Three ultrasonic sensors look out through each end of the patrol robot's upper cover. The cover lifts off, and no lead may go with it, so the sensors must stand on the frame.

Datum is the underside of the 5 mm deck, at the middle of its end edge. The deck has two M4 threads, 12 in from the edge and 200 apart. At 22 above the datum, the cover's outside is 63.7 beyond the edge. Its wall is 3 thick and leans inward by 1 degree as it rises. It has 22 mm holes at that height, in the middle and 100 to each side.

The sensors have an M16 x 1 thread and, in front of it, a head of 20 diameter, 1.2 high. At the rear, 50 each side of the middle and also 22 above the datum, the bracket also takes two clinched M4 standoffs, 4 long with a 7.1 shank, to which the cover is screwed. Free width is 240, free height 38 above datum. Allow 50 N downward. Two per robot.

An angle of 2 mm aluminium does this, laser cut with one bend. The flat leg lies under the deck on two screws; the other rises in front of it, behind the cover.

The upright leg leans 1 degree with the wall, so all sensors look out square to it. Its face is 5 behind the cover's outside. That leaves 2 free behind the 3 mm wall. The sensors' heads take 1.2 of it, so they look out through the holes without touching the cover. The 4 mm standoffs, pressed in from behind a 2 mm sheet, then end just at the wall's inner face.

The width is 236 and the top is 36 above the datum. The three sensor holes are 16.2, and the two standoff holes are reamed to 7.1. Both ends of the robot use the same piece.

With 50 N at the upright leg, 70 beyond the screws, the sheet sees 22 MPa and gives about 0.6 mm. It is anodised.

The part in build123d (millimetres):

```python
"""Sonar bracket. Screwed under the deck's end. Its upright leg leans with the upper shell's wall.

Drawn in place at the robot's rear: the origin is on the floor under the robot's middle, x points to the rear and z up. The brief's datum is at (160, 0, 370).
"""

import math
from build123d import *

BASE = 450
WALL = 3  # formed ABS
DRAFT = 1  # the upright walls lean, to leave their moulds
SEAM = 1.5
SKIRT_Z = 25
SLOT_Z = 147
SEAM_Z = 315
SONAR_YS = (-100, 0, 100)
SONAR_Z = 392
SONAR_SETBACK = 5
COVER_SCREW_Y = 50
SMALL_PANEL_HOLE = 16.2
CORNER_R = 4
DECK_Z = 370
SONAR_BRACKET_W = 236
SONAR_BRACKET_X = 136
SONAR_BRACKET_TOP = 406
SONAR_BRACKET_SCREWS = (296, 200)
COVER_STANDOFF_D = 7.1
SHEET_T = 2
CLEARANCE = {3: 3.4, 4: 4.5, 5: 5.5, 6: 6.6, 8: 9}


def lean(height):
    return height * math.tan(math.radians(DRAFT))


def grid(pitches, at=(0, 0)):
    """Two or four places about a middle."""
    return sorted({(at[0] + i * pitches[0] / 2, at[1] + j * pitches[1] / 2) for i in (-1, 1) for j in (-1, 1)})


def level(z):
    return Plane.XY.offset(z)


def wall_plane(side, y, z):
    """On the outside of the base's front (-1) or back (1) wall, looking out."""
    rim, way = (SKIRT_Z, 1) if z < SLOT_Z else (SEAM_Z - SEAM / 2, -1) if z < SEAM_Z else (SEAM_Z + SEAM / 2, 1)
    return Plane((side * (BASE / 2 - lean(abs(z - rim))), y, z), x_dir=(0, side, 0), z_dir=(side, 0, way * lean(1)))


def holes(plane, places, d, depth):
    """Round holes from a face inward."""
    with BuildSketch(plane) as sketch:
        with Locations(*places):
            Circle(d / 2)
    extrude(sketch.sketch, amount=depth, dir=-plane.z_dir, mode=Mode.SUBTRACT)


def pierce(planes, d, depth=2 * WALL):
    """One hole square to each plane at its origin, right through the upright leg behind it."""
    with Locations(*planes):
        Cylinder(d / 2, 2 * depth, mode=Mode.SUBTRACT)


def bent_section(plane, points, thickness):
    """Sheet along a middle line, with an inside radius of one thickness at each bend."""
    points = [Vector(p) for p in points]
    ways = [(b - a).normalized() for a, b in zip(points, points[1:])]
    lefts = [Vector(-w.Y, w.X) for w in ways]
    mitres = [lefts[0], *((a + b) / (1 + a.dot(b)) for a, b in zip(lefts, lefts[1:])), lefts[-1]]
    sides = {s: [p + m * (s * thickness / 2) for p, m in zip(points, mitres)] for s in (-1, 1)}
    with BuildSketch(plane) as sketch:
        Polygon(*[(p.X, p.Y) for p in sides[-1] + sides[1][::-1]], align=None)
        for k, (a, b) in enumerate(zip(ways, ways[1:]), 1):
            for s in (-1, 1):
                fillet(sketch.vertices().sort_by_distance(sides[s][k])[0], thickness if s * a.cross(b).Z > 0 else 2 * thickness)
    return sketch.sketch


SONAR_PLANES = [wall_plane(side, y, SONAR_Z) for side in (-1, 1) for y in SONAR_YS]
COVER_SCREW_PLANES = [wall_plane(1, side * COVER_SCREW_Y, SONAR_Z) for side in (-1, 1)]


def round_ends(part, thickness, axis, which=(0, -1)):
    """Rounds the corners at the ends of a bent strip, which lie furthest along that axis."""
    ends = part.edges().filter_by(lambda e: abs(e.length - thickness) < 0.01 and e.geom_type == GeomType.LINE).group_by(axis)
    fillet([edge for k in which for edge in ends[k]], CORNER_R)


z, wall = DECK_Z - SHEET_T / 2, wall_plane(1, 0, SONAR_Z).offset(-SONAR_SETBACK - SHEET_T / 2).origin
with BuildPart() as part:
    extrude(bent_section(Plane.XZ, [(SONAR_BRACKET_X, z), *((wall.X - lean(h - wall.Z), h) for h in (z, SONAR_BRACKET_TOP))], SHEET_T), amount=SONAR_BRACKET_W / 2, both=True)
    round_ends(part, SHEET_T, Axis.Z)
    holes(level(DECK_Z), grid(SONAR_BRACKET_SCREWS)[2:], CLEARANCE[4], SHEET_T)
    pierce(SONAR_PLANES[len(SONAR_YS):], SMALL_PANEL_HOLE, 2 * SONAR_SETBACK)
    pierce(COVER_SCREW_PLANES, COVER_STANDOFF_D, 2 * SONAR_SETBACK)

result = part.part
```
